A mobile robot's body needs a roof that also carries the deck on which its arm stands. Measured from the body's centre, x rearward and mirrored in y unless signed, M3 screws hold it to the panels at (±43.5, 80), (124.5, 62), (144, 0), (−111, 66) and (−133, −37), a scanner's cradle hangs from M3 screws at (±34, 13), and the deck's 6 mm spacers stand at (±72.5, 71.5). The scanner, 55.6 mm square with 8 mm corners, rises through the middle; a cable duct's round-ended spigot, 23.7 × 5.7 mm, enters at (−55, −57), turned 38° from x. The arm, 0.9 kg with its load, sits near x −90 and can tilt the deck with 4.4 N m; use is indoors, 40 robots a year.

The worst spacer decides the thickness. With the arm turned along the spacers' diagonal, the tilting moment puts 4.4 / 0.204 = 22 N on it, and the arm's weight adds about 5 N. It stands between two panel screws, 30 and 39 mm away, so the sheet bends with 27 × 30 × 39 / 69 = 460 N mm. Counting a strip 30 mm wide, less the 3.4 mm hole, 3 mm acrylic sees about 12 MPa, which it can take for the moments of a stall.

I cut the outline as a 300 mm circle with flats 184 mm apart, which leaves 4.3 mm of sheet outside the rear screw's hole. The scanner's opening is 56.6 mm square, 0.5 mm clear on each side, with 8 mm corners; 4 mm remains between it and the cradle's holes. All screw holes are 3.4 mm. The duct's slot is 24 × 6 mm, so the spigot drops in by hand.

The part in CadQuery (millimetres):

```python
"""Top plate."""

import math

import cadquery as cq

M3_CLEAR = 3.4
PLATE_T, PLATE_R, PLATE_HALF = 3, 150, 92
SIDE_POST, NOSE_POST, REAR_POST = (43.5, 80), (-111, 66), (124.5, 62)
CAP_SCREW = (-133, -37)
LIDAR_W = 55.6
LIDAR_CORNER = 8
CRADLE_POST = (34, 13)
BAY_TOP_X = 144
SPACER_AT = (72.5, 71.5)
SLOT_AT, SLOT_L, SLOT_W, SLOT_ANGLE = (-55, -57), 24, 6, 38
SIDES = (-1, 1)
SIDE_POSTS = [(end * SIDE_POST[0], side * SIDE_POST[1]) for side in SIDES for end in SIDES]
NOSE_POSTS = [(NOSE_POST[0], side * NOSE_POST[1]) for side in SIDES]
REAR_POSTS = [(REAR_POST[0], side * REAR_POST[1]) for side in SIDES]
PANEL_HEADS = SIDE_POSTS + REAR_POSTS + [(BAY_TOP_X, 0)]
CRADLE_HEADS = [(end * CRADLE_POST[0], side * CRADLE_POST[1]) for end in SIDES for side in SIDES]
SPACERS = [(end * SPACER_AT[0], side * SPACER_AT[1]) for end in SIDES for side in SIDES]


def plate_outline():
    flat_end = math.sqrt(PLATE_R**2 - PLATE_HALF**2)
    return (
        cq.Workplane("XY")
        .moveTo(-flat_end, -PLATE_HALF)
        .lineTo(flat_end, -PLATE_HALF)
        .threePointArc((PLATE_R, 0), (flat_end, PLATE_HALF))
        .lineTo(-flat_end, PLATE_HALF)
        .threePointArc((-PLATE_R, 0), (-flat_end, -PLATE_HALF))
        .close()
    )


lidar_window = (
    cq.Workplane("XY")
    .rect(LIDAR_W + 1, LIDAR_W + 1)
    .extrude(PLATE_T)
    .edges("|Z")
    .fillet(LIDAR_CORNER)
)

plate = (
    plate_outline()
    .extrude(PLATE_T)
    .cut(lidar_window)
    .faces(">Z")
    .workplane(origin=(0, 0, PLATE_T))
    .pushPoints(PANEL_HEADS + NOSE_POSTS + [CAP_SCREW] + CRADLE_HEADS + SPACERS)
    .hole(M3_CLEAR)
    .pushPoints([SLOT_AT])
    .slot2D(SLOT_L, SLOT_W, SLOT_ANGLE)
    .cutThruAll()
)

result = plate
```
